A switch's snap mechanism is built on the bench on one plate, which then goes on the outside of a 1.5 mm steel box wall. Positions in mm from the switch axis: x towards the line end, y up.

- Cover the wall's opening: 58 mm round on the axis, with a 12 mm wide bay behind each pillar, out to 41 mm from the axis, for the pillar's staked head
- Hold a 20 mm bearing bush on the axis
- Hold three pillars with 7 mm shanks at (34.9, 2.0), (15.9, 31.2) and (-27.1, 22.2), and a stop pin with an 8 mm shank at (6.5, 20.0)
- A spring pulls the middle pillar with up to 376 N
- The handle takes 60 N at 120 mm radius
- A cover latch's tail, 8 mm high and 2 mm thick, comes out at x = -80; stop its edges at y = -8.72 and -31.05
- Leave the wall's 4 x 18 mm sight slot at (-55, -3) open
- Clear a 9 mm rivet head on the wall at (-12, -35), and 7.5 mm ones at (-54, 31) and (-80, 29)
- Carry a steel padlock lug, 18 mm high, at (-66, -17)
- Stay between y = -47 and 40, below the cover's skirt
- 2,000 a year

A 3 mm plate of mild steel carries the bearing and the staked pins, so the mechanism can be finished on the bench. It is laser cut, which suits its many openings at 2,000 a year. The bush is pressed in with 0.06 mm of interference, closer than a drill holds, so its seat is then reamed to 20 H7 and masked from the paint. Mild steel also lets the padlock lug be welded on.

The spring's whole pull on one pillar gives 376 N / (7 x 3 mm) = 18 MPa at the hole. Pillar holes are 7.1 mm and the stop pin's is 8.1 mm, so the shanks drop in before staking.

The outline reaches from x = -101 to 72, over the latch at one end and past the pillars at the other. Its top edge at y = 38 stays under the cover's skirt. Three 4 mm rivets hold it, 156 mm apart along the wall; against the handle's 60 N x 120 mm = 7.2 Nm they take 46 N. The push itself adds up to 60 N x 92 / 156 = 35 N on the single rivet at the line end, which makes 81 N in shear.

The ends of a 6.5 x 22.3 mm slot stop the latch's tail. An 11 mm wide notch in the lower edge clears the 9 mm rivet head, and the sloping top edge passes the two smaller ones by at least 4 mm.

The part in CadQuery (millimetres):

```python
"""Side plate."""

from math import acos, asin, cos, degrees, radians, sin, tan
import cadquery as cq

PLATE_T = 3
BAIL_SWING = 42
EAR_PLAY, RIB_PLAY = 68, 42  # lost motion: rocker to bail, handle to crank
RUN_UP = 22  # on opening, the rocker strikes the bail so far past dead centre
CRANK_SWING = BAIL_SWING + EAR_PLAY
HANDLE_SWING, HANDLE_OFF = 100, 122
MID_SWING = HANDLE_OFF + 180 - HANDLE_SWING / 2
CRANK_OFF = MID_SWING + CRANK_SWING / 2
DEAD_CENTRE = CRANK_OFF - BAIL_SWING - RUN_UP
CRANK_W = 24
RIB_R = 39
RIB_NOSE = 4
PILLAR_R = 35
PILLAR_D = 12
STOP_R = 21
DRAFT = 2
PILLAR_ENDS = (7, 6)
STOP_END = 8
BUSH_D = 20
HANDLE_X = 123
CRANK_X = 123
BRIDGE_X = 147.5
RIB_ANGLE = RIB_PLAY / 2 + degrees(asin((CRANK_W / 2 + RIB_NOSE + (CRANK_X + PLATE_T - HANDLE_X) * tan(radians(DRAFT))) / RIB_R))
RIB_REACH = PILLAR_D / 2 + RIB_NOSE + (BRIDGE_X + PLATE_T - HANDLE_X) * tan(radians(DRAFT))
PILLAR_ANGLE = HANDLE_SWING / 2 + RIB_ANGLE + degrees(acos((RIB_R**2 + PILLAR_R**2 - RIB_REACH**2) / (2 * RIB_R * PILLAR_R)))
PLATE_OUTLINE = [(-101, -42), (30, -42), (72, 1), (72, 38), (-17, 38), (-101, 2)]
PLATE_RIVETS = [(-92, -5), (-92, -31), (64, 22)]
LATCH_T = 2
LATCH_PIVOT = cq.Vector(-12, -35)
LATCH_HELD = 7
LATCH_FREE = 12
TAIL = cq.Vector(-80, -21)
TAIL_W = 8


def polar(r, angle):
    return (r * cos(radians(angle)), r * sin(radians(angle)))


def on_latch(at, angle):
    """Where a point of the latch lies at that angle; it is drawn as the shut cover holds it."""
    arm = at - LATCH_PIVOT
    turn = radians(angle - LATCH_HELD)
    return LATCH_PIVOT + cq.Vector(arm.x * cos(turn) - arm.y * sin(turn), arm.x * sin(turn) + arm.y * cos(turn))


ANCHOR = polar(PILLAR_R, DEAD_CENTRE + 180)
STOP = polar(STOP_R, MID_SWING + 180)
PILLARS = [polar(PILLAR_R, MID_SWING + PILLAR_ANGLE), ANCHOR, polar(PILLAR_R, MID_SWING - PILLAR_ANGLE)]

# the slot whose ends stop the latch's tail, and the sight slot
top = on_latch(TAIL + cq.Vector(-LATCH_T / 2, TAIL_W / 2), 0).y
low = on_latch(TAIL - cq.Vector(LATCH_T / 2, TAIL_W / 2), LATCH_FREE).y

plate = (
    cq.Workplane("XY")
    .polyline(PLATE_OUTLINE)
    .close()
    .extrude(PLATE_T)
    .edges("|Z")
    .fillet(12)
    .pushPoints([(TAIL.x + 0.6, (top + low) / 2)])
    .rect(6.5, top - low)
    .cutBlind(PLATE_T)
    .pushPoints([(-55, -3)])
    .rect(4, 18)
    .cutBlind(PLATE_T)
    .pushPoints([(LATCH_PIVOT.x, LATCH_PIVOT.y - 5)])
    .slot2D(10 + 11, 11, 90)  # clears the latch pivot's head
    .cutBlind(PLATE_T)
)
for d, places in ((BUSH_D, [(0, 0)]), (4.2, PLATE_RIVETS), (3, [(-93, -14), (64, 12)]),
                  (PILLAR_ENDS[0] + 0.1, PILLARS), (STOP_END + 0.1, [STOP])):
    plate = plate.pushPoints(places).circle(d / 2).cutBlind(PLATE_T)

result = plate
```
